A small pump has to hang deep in a disinfectant tank, below a basin. Please design its support.

Datum: centre of the basin's flat underside, z up. Four M4 screws come down through the basin floor at x = -48 and x = 8, y = ±80, and can hold your part. A valve and an overflow pipe hang under the floor from about x = 29 on.

The pump, 130 g, bolts on by a vertical face at x = -74, with two M4 threads at y = -35 and y = -9, z = -169. Its outlet axis is at x = -94, y = -50. The tank's floor is at z = -199.5, with a bead along y = 0 that rises to -194.5. A pipe is pushed into the outlet from above by hand; allow 50 N.

It stays wet with dilute peroxide and similar liquids for years. 300 a year.

Constant contact with disinfectant points to 316 stainless, passivated after cutting. One bend is enough: a top flange under the basin and a web hanging down to the pump.

The flange is 91 x 180 mm and shares the four screws already there; it ends at x = 17, clear of valve and overflow. The web starts at the full 180 mm, narrows to 60 mm over the first 60 mm, and ends at z = -191, 3.5 mm above the bead in the tank's floor.

The push on the pipe is the real load, far more than the pump's weight. At the near screws it acts 46 mm out. It is off centre, so the screw at y = -80 takes 130/160 of it, 41 N. Round that screw about 31 mm of the flange works: 10 mm to its edge and 26 mm inward, less the 5 mm hole. That makes 41 × 46 / 11.6 = 163 MPa in the 1.5 mm flange. In the web the lever is 20 mm, and 51 mm of width is left beside the pump's screw holes: 1,000 / 19.1 = 52 MPa. Both are below the 205 MPa that this steel bears before it yields, the flange by a fifth, so 1.5 mm will do.

The model, in build123d:

```python
"""Pump strut. Hangs under the basin by the four screws through the basin's floor; z = 0 is its top."""

import math
from build123d import *

SHEET_T = 1.5
TANK_Y = -10
BASIN_Z = 555
ATOMIZER_X = -20
ATOMIZER_HOLES = (56, 160)
PIPE_Y = -60
PUMP_Z = 386
CLEAR = {3: 3.4, 4: 4.5, 5: 5.5, 6: 6.6, 8: 9}
UP = (0, 0, 1)
SIDES = (-1, 1)


def on(point, normal=UP):
    """A place with z along the normal and x level."""
    normal = Vector(normal).normalized()
    across = Vector(1, 0, 0) if abs(normal.Z) > 0.999 else Vector(UP).cross(normal)
    return Plane(point, across, normal).location


def grid(pitch, x=0, y=0):
    return [(x + i * pitch[0] / 2, y + j * pitch[1] / 2) for j in SIDES for i in SIDES]


def level(points, z, normal=UP):
    return [on((x, y, z), normal) for x, y in points]


def seen_from(frame, places):
    return [frame.inverse() * place for place in places]


BASIN_PLACE = Pos(0, TANK_Y, BASIN_Z)
ATOMIZER_FIXING = grid(ATOMIZER_HOLES, ATOMIZER_X, TANK_Y)


def folded(faces, bends, t, relief=0):
    """Sheet metal from its flat faces, drawn to their sharp corners on one skin. The first face runs anticlockwise seen from that skin.
    bends: (face, flange, inside radius). Faces that meet without a bend get a seam, and relief stops each bend short of it."""
    faces = [[Vector(p) for p in face] for face in faces]
    sides = lambda face: list(zip(face, face[1:] + face[:1]))
    normal = lambda face: sum((a.cross(b) for a, b in sides(face)), Vector()).normalized()

    def shared(i, j):
        for m, (a, b) in enumerate(sides(faces[i])):
            along = (b - a).normalized()
            for n, (c, d) in enumerate(sides(faces[j])):
                low, high = sorted((p - a).dot(along) for p in (c, d))
                if all((p - a).cross(along).length < 1e-3 for p in (c, d)) and min(high, (b - a).length) - max(low, 0) > 1:
                    return m, n, (d - c).dot(along) > 0

    for i, j, _ in bends:
        if shared(i, j)[2]:
            faces[j].reverse()
    normals, setback, radii = [normal(face) for face in faces], [[0] * len(face) for face in faces], {}
    for i in range(len(faces)):
        for j in range(i + 1, len(faces)):
            if edge := shared(i, j):
                a, b = sides(faces[i])[edge[0]]
                outside = normals[i].cross(normals[j]).dot(b - a) > 0
                r = next((r for *pair, r in bends if sorted(pair) == [i, j]), None)
                half = math.tan(math.radians(normals[i].get_angle(normals[j]) / 2))
                setback[i][edge[0]] = setback[j][edge[1]] = t * half + 0.15 if r is None else (r + t * outside) * half
                if r is not None:
                    radii[i, j] = edge, r + t if outside else -r
    flats = []
    for face, n, back in zip(faces, normals, setback):
        ways = [(b - a).normalized() for a, b in sides(face)]
        flats.append([p + (ways[k] * back[k - 1] - ways[k - 1] * back[k]) / ways[k - 1].cross(ways[k]).dot(n) for k, p in enumerate(face)])
    solids = [Solid.extrude(Face(Wire.make_polygon(flat)), n * -t) for flat, n in zip(flats, normals)]
    for (i, j), ((m, n, _), r) in radii.items():
        (a, b), inward = sides(flats[i])[m], normals[i] * -t
        along = (b - a).normalized()
        low, high = sorted((p - a).dot(along) for p in sides(flats[j])[n])
        a, b = a + along * (max(low, 0) + relief), a + along * (min(high, (b - a).length) - relief)
        root = Face(Wire.make_polygon([a, b, b + inward, a + inward]))
        solids.append(Solid.revolve(root, normals[i].get_angle(normals[j]), Axis(a - normals[i] * r, normals[i].cross(normals[j]))))
    return solids[0].fuse(*solids[1:]).clean()


def drill(places, d, frame=Pos(), depth=6):
    """Holes at the places, which are given in the product, in the piece that stands at frame."""
    with Locations(*seen_from(frame, places)):
        Hole(d / 2, depth)


STRUT_X, PUMP_HOLES = -74, 26
PUMP_FIXING = [on((STRUT_X + SHEET_T, PIPE_Y + 28 + s * PUMP_HOLES / 2, PUMP_Z), (1, 0, 0)) for s in SIDES]

x, drop, span = ATOMIZER_FIXING[1][0] + 9, BASIN_Z - PUMP_Z + 22, ATOMIZER_HOLES[1] / 2 + 10
y0, y1 = PIPE_Y - TANK_Y - 6, PIPE_Y - TANK_Y + 54
top = [(STRUT_X, -span, 0), (x, -span, 0), (x, span, 0), (STRUT_X, span, 0)]
web = [(STRUT_X, y, z) for y, z in ((-span, 0), (span, 0), (span, -16), (y1, -60), (y1, -drop), (y0, -drop), (y0, -60), (-span, -16))]
with BuildPart() as strut:
    add(folded([top, web], [(0, 1, SHEET_T)], SHEET_T))
    drill(level(ATOMIZER_FIXING, 0), CLEAR[4] + 0.5, Pos(0, TANK_Y))
    drill(PUMP_FIXING, CLEAR[4], BASIN_PLACE)

result = strut.part
```
